- Job: end stop at the top of a lifting column. The lift cylinder's own stop comes 2 mm later. One sits in each of two channels.
- The channel's flanges are 20 thick and 114 apart inside. The block's underside must lie 40 below the channel's top end, and nothing limits it above.
- What hits it: a steel roller, 100 across and 32 wide, coming up between the flanges. The roller runs from 15 to 47 off the web's inner face, with its crown in the middle.
- Load: 33 kN of cylinder force, shared by two blocks.
- The carriage is lowered in and lifted out through this same opening, so the stop has to come away.
- 60 a year.

Because the carriage passes through here, the block can't be welded. It is a length of 40 mm square bar across the channel, tapped M12 at both ends, and a bolt through each flange holds it.

It is 113.2 long in a gap of 114, so it drops in easily. The bolts can't draw the flanges onto it by themselves: so near the web, with some 100 mm of the channel's length bending, they need about 80 kN to come in 0.4 each, and an M12 of class 10.9 gives about 60. So 0.6 of shims must go round the bolt at one end; the last 0.2 takes about 20 kN. Lying against the web, it reaches 40 out and so covers the roller's crown at 31.

One block takes 16.4 kN. As a beam that gives 16.4 × 113 / 4 = 464 N m on 10.7 cm³, or 43 MPa. The crown presses 11 off the bar's middle, so the bar also braces on the web with 16.4 × 11 / 20 = 9 kN. Without friction each M12 then bears √(8.2² + 4.5²) = 9.4 kN in shear, or 111 MPa.

The threads are 24 deep. Sawing and tapping are all the work it needs, and S355 bar is ample.

CAD program (CadQuery, mm):

```python
"""Stop block. The origin is in its middle, 20 below the channel's top end and 20 off the web's inner face; y runs across the channel and z up."""

import math
import cadquery as cq

SIDES = (1, -1)
G14, G34 = 13.157, 26.441  # G 1/4 and G 3/4 ports, ISO 228
PITCH = {4: 0.7, 5: 0.8, 6: 1, 8: 1.25, 10: 1.5, 12: 1.75, 16: 2, 20: 2.5, 24: 3, G14: 1.337, G34: 1.814}
TAP_DRILL = {4: 3.3, 5: 4.2, 6: 5, 8: 6.8, 10: 8.5, 12: 10.2, 16: 14, 20: 17.5, G14: 11.8}
POINT = 0.3  # height of a drill's point over its diameter
CHANNEL_W = 154
CHANNEL_T = 20
STOP_BAR, STOP_L = 40, CHANNEL_W - 2 * CHANNEL_T - 0.8
STOP_THREAD = 24


def core_depth(d, thread):
    return math.ceil(thread + 3 * PITCH[d])


def tapped(d, thread):
    """A blind tapped hole down from z = 0."""
    core, depth = TAP_DRILL[d], core_depth(d, thread)
    return (
        cq.Workplane("XZ")
        .polyline([
            (0, 0),
            (0, -depth - POINT * core),
            (core / 2, -depth),
            (core / 2, -thread),
            (d / 2, -thread),
            (d / 2, 0),
        ])
        .close()
        .revolve(360, (0, 0), (0, 1))
    )


block = cq.Workplane("XY").box(STOP_BAR, STOP_L, STOP_BAR)
for s in SIDES:
    hole = tapped(12, STOP_THREAD).rotate((0, 0, 0), (1, 0, 0), -90 * s)
    block = block.cut(hole.translate((0, s * STOP_L / 2, 0)))

result = block
```
